Every axis of a gantry robot is driven by this gear on a rack. The hardest job is lifting.

- Datum: the shoulder of the reducer's shaft.
- Shaft: 22 mm in diameter, 36 mm long, with a 6 x 6 x 28 mm key that stands 2.5 mm proud, and an M8 thread in its end.
- An end washer, 31 mm in diameter and 7 mm thick, holds the gear on with a countersunk screw.
- Rack: module 2, 20°, hardened, lying from 18 to 42 mm from the shoulder. Its pitch line is 32 mm from the shaft's axis.
- A tube's face lies 50 mm from the shoulder, and gear and washer must clear it.
- The gear enters through a 76 mm hole.
- Torque: 66 N m rated, 198 N m peak, both ways.
- Brushed with grease in a dusty shop.
- 180 a year.

A 32 mm pitch radius at module 2 means 32 teeth, and the 68 mm tip circle passes the 76 mm hole. The teeth are 26 mm wide, so they cover the 24 mm rack by 1 mm at each side.

At 198 N m the tooth force is 6.2 kN, about 350 MPa at the root. Plain steel would yield, and the rack is hard, so the gear is 16MnCr5: turned, broached, hobbed, case-hardened, then ground in its bore.

A 44 mm hub bridges the gap from the shoulder to the teeth, and leaves 8 mm of steel over the keyway.

The washer sinks into a 32 mm recess, 6 mm deep, so the whole stack ends 44 mm from the shoulder, 6 mm short of the tube. The bore is then 37 mm long on a 36 mm shaft, which makes the washer clamp the gear and not the shaft's end.

The model, in FreeCAD:

```python
"""Pinion. z = 0 is its toothed end, with the washer's recess; the shaft's shoulder is at z = 43."""

import math
import FreeCAD as App
import Part
from FreeCAD import Vector

LEAD_IN = 0.5
MODULE, PRESSURE_ANGLE, PINION_TEETH, BACKLASH = 2, 20, 32, 0.1
TOOTH_PITCH = math.pi * MODULE
PITCH_RADIUS = MODULE * PINION_TEETH / 2
SHAFT = 22
KEY = 6
KEYWAY_TO = 13.8
PINION_HUB, PINION_LENGTH, PINION_FACE, PINION_RECESS = 44, 43, 26, (32, 6)


def pinion_profile():
    """Involute teeth, one of them on +x."""
    base = PITCH_RADIUS * math.cos(math.radians(PRESSURE_ANGLE))
    root, tip = PITCH_RADIUS - 1.25 * MODULE, PITCH_RADIUS + MODULE

    def involute(radius):
        angle = math.acos(min(base / radius, 1))
        return math.tan(angle) - angle

    def point(tooth, side, radius):
        half = (TOOTH_PITCH / 2 - BACKLASH) / (2 * PITCH_RADIUS) + involute(PITCH_RADIUS) - involute(radius)
        angle = 2 * math.pi * tooth / PINION_TEETH + side * half
        return Vector(radius * math.cos(angle), radius * math.sin(angle), 0)

    curves = []
    for n in range(PINION_TEETH):
        a, b = [[point(n, side, r) for r in (root, base, PITCH_RADIUS, tip)] for side in (-1, 1)]
        curves += [
            Part.LineSegment(a[0], a[1]),
            Part.Arc(a[1], a[2], a[3]),
            Part.Arc(a[3], point(n, 0, tip), b[3]),
            Part.Arc(b[3], b[2], b[1]),
            Part.LineSegment(b[1], b[0]),
            Part.Arc(b[0], point(n + 0.5, 0, root), point(n + 1, -1, root)),
        ]
    return Part.Face(Part.Wire([c.toShape() for c in curves]))


teeth = pinion_profile()
pinion = teeth.extrude(Vector(0, 0, PINION_FACE))
pinion = pinion.fuse(Part.makeCylinder(PINION_HUB / 2, PINION_LENGTH)).removeSplitter()

# the corner between the hub and the teeth
corner = [
    e for e in pinion.Edges
    if isinstance(e.Curve, Part.Circle)
    and abs(e.Curve.Radius - PINION_HUB / 2) < 1e-4
    and abs(e.CenterOfMass.z - PINION_FACE) < 1e-4
]
pinion = pinion.makeFillet(0.8, corner)

pinion = pinion.cut(Part.makeCylinder(SHAFT / 2, PINION_LENGTH))
pinion = pinion.cut(Part.makeCylinder(PINION_RECESS[0] / 2, PINION_RECESS[1]))

shoulder = [e for e in pinion.Edges if abs(e.CenterOfMass.z - PINION_LENGTH) < 1e-4]
pinion = pinion.makeChamfer(LEAD_IN, shoulder)

pinion = pinion.cut(Part.makeBox(KEYWAY_TO, KEY, PINION_LENGTH, Vector(0, -KEY / 2, 0)))

result = pinion
Part.show(result)
```
